- Moving lens of a zoom viewfinder: converging, focal length 4.2 mm, 3 mm clear.
- Datum, mm: x and y of the camera; z from this lens. Optical axis (−6.3, 9.8).
- It slides 8 mm along two fixed 1.2 mm rods at (−2.9, 12.3) and (−9.2, 12.4).
- A turning cam moves it: the cam's rear edge pushes at (−0.7, 11.2), at z −6.5.
- A spring of at most 0.4 N pulls it forward against the cam, from (−2.7, 9.7), z −7.
- Another lens slides on the first rod in front. Its bush begins at z +0.5 at wide angle and at z −3.3 at the long end.
- Greased rods, inside a sealed body. 200,000 a year.

Lens and carriage are moulded as one piece in clear SAN, so nothing has to be centred and bonded by hand.

The other lens's bush comes back to z −3.3, so this one cannot have its bush beside the glass. A post carries it back to z −8 to −4.4, which leaves 1.1 mm between the two at the long end. The bush is 3.6 mm long with a 1.26 mm bore. A fork on the second rod only stops rotation, so the two rods cannot bind the slide.

The follower is a ball of 0.5 mm radius on a short arm beside the bush, and the spring's lug is next to it. Both forces act close to the guiding rod.

Each face bulges 0.257 mm over 3 mm, a radius of 4.5 mm. With SAN's index of 1.57 and 1.41 mm of thickness on the axis, that gives the focal length of 4.2 mm. The faces have to be this flat: a bulge of 0.33 mm, a radius of 3.6 mm, would give only about 3.4 mm.

CAD program (CadQuery, mm):

```python
"""Finder variator."""

import math
import cadquery as cq

FINDER = (-6.3, 9.8)
FINDER_RODS = [(-2.9, 12.3), (-9.2, 12.4)]
DRIVE_TEETH = 21
CAM_TEETH = 21
CAM_ANGLE = 187.5
CAM_TRACK = 2.6
PIP_R, PIP_Z, HOOK, HOOK_Z = 0.5, (-7, -4), (-2.7, 9.7), (-7, -2.1)  # followers and spring hooks, behind variator and objective
LENS = (-3, 34.5)
MODULE = 0.4
RING_TEETH, PINION_TEETH, ZOOM_TEETH, PINION_ANGLE, MOTOR_ANGLE = 92, 14, 30, -45, -104
ROD_D = 1.2


def polar(r, angle, about=(0, 0)):
    return about[0] + r * math.cos(math.radians(angle)), about[1] + r * math.sin(math.radians(angle))


def bearing(a, b):
    return math.degrees(math.atan2(b[1] - a[1], b[0] - a[0]))


def apart(*teeth):
    return MODULE * sum(teeth) / 2


PINION = polar(apart(RING_TEETH, PINION_TEETH), PINION_ANGLE)
ZOOM_MOTOR = polar(apart(PINION_TEETH, ZOOM_TEETH) - 0.07, MOTOR_ANGLE, PINION)  # glue and play only move it away
MOTOR_AXIS = (LENS[0] + ZOOM_MOTOR[0], LENS[1] + ZOOM_MOTOR[1])
FINDER_CAM = polar(apart(DRIVE_TEETH, CAM_TEETH), CAM_ANGLE, MOTOR_AXIS)
FOLLOWER_ANGLE = bearing(FINDER_CAM, FINDER_RODS[0])


def block(x0, x1, y0, y1, z0, z1):
    return cq.Workplane("XY", origin=(x0, y0, z0)).box(x1 - x0, y1 - y0, z1 - z0, centered=False)


def rod(at, d, length):
    return cq.Workplane("XY", origin=at).circle(d / 2).extrude(length)


def bar(a, b, width, z0, z1):
    return (
        cq.Workplane("XY", origin=(*a, z0))
        .transformed(rotate=(0, 0, bearing(a, b)))
        .box(math.dist(a, b), width, z1 - z0, centered=(False, True, False))
    )


def finder_frame(k, r, plate, arm, bush):
    """What is moulded on a finder lens: a bush and a fork for the rods, a follower and the spring's lug. plate, bush: their z from the lens; k: 0 for the variator, 1 for the objective."""
    guide, (x, y), pip, side = *FINDER_RODS, polar(CAM_TRACK, FOLLOWER_ANGLE, FINDER_CAM), 2 * k - 1
    return (
        rod((*FINDER, plate[0]), 2 * r, plate[1] - plate[0])
        .union(bar(FINDER, arm, 1.4, *plate))
        .union(block(x - 0.9, FINDER[0] - 0.6, y - 1.6, y + 1.6, *plate))
        .union(rod((*arm, bush[0]), (2, 1.4)[k], plate[1] - bush[0]))
        .union(bar(arm, guide, 1.4, *bush))
        .union(rod((*guide, bush[0]), 2.95, bush[1] - bush[0]))
        .union(bar(guide, polar(CAM_TRACK - PIP_R, FOLLOWER_ANGLE, FINDER_CAM), 1.2, *sorted((PIP_Z[k], PIP_Z[k] + side))))
        .union(cq.Workplane("XY", origin=(*pip, PIP_Z[k])).sphere(PIP_R - 0.002))
        .union(bar(guide, polar(0.8, -90, HOOK), 1, *sorted((HOOK_Z[k], HOOK_Z[k] + side))))
        .cut(rod((*guide, bush[0]), ROD_D + 0.06, 12))
        .cut(block(x - 2, x + 0.8, y - ROD_D / 2 - 0.03, y + ROD_D / 2 + 0.03, *plate))
    )


def arc_middle(half, rise):
    """The point halfway along an arc that is level on the axis and falls by its rise at the rim."""
    radius, angle = (half**2 + rise**2) / (2 * rise), math.atan(rise / half)
    return radius * math.sin(angle), rise - radius * (1 - math.cos(angle))


def make_lens(d, edge, front, rear):
    front_x, front_z = arc_middle(d / 2, front)
    rear_x, rear_z = arc_middle(d / 2, rear)
    return (
        cq.Workplane("XZ")
        .moveTo(0, -rear)
        .threePointArc((rear_x, -rear_z), (d / 2, 0))
        .lineTo(d / 2, edge)
        .threePointArc((front_x, edge + front_z), (0, edge + front))
        .close()
        .revolve(360, (0, 0, 0), (0, 1, 0))
    )


lens = finder_frame(0, 2.1, (-0.7, 0.2), (FINDER[0], 12.6), (-8, -4.4)).union(
    make_lens(3, 0.9, 0.257, 0.257).translate((*FINDER, -0.7))  # faces of 4.5 mm radius, for a focal length of 4.2 mm in SAN
)

result = lens
```
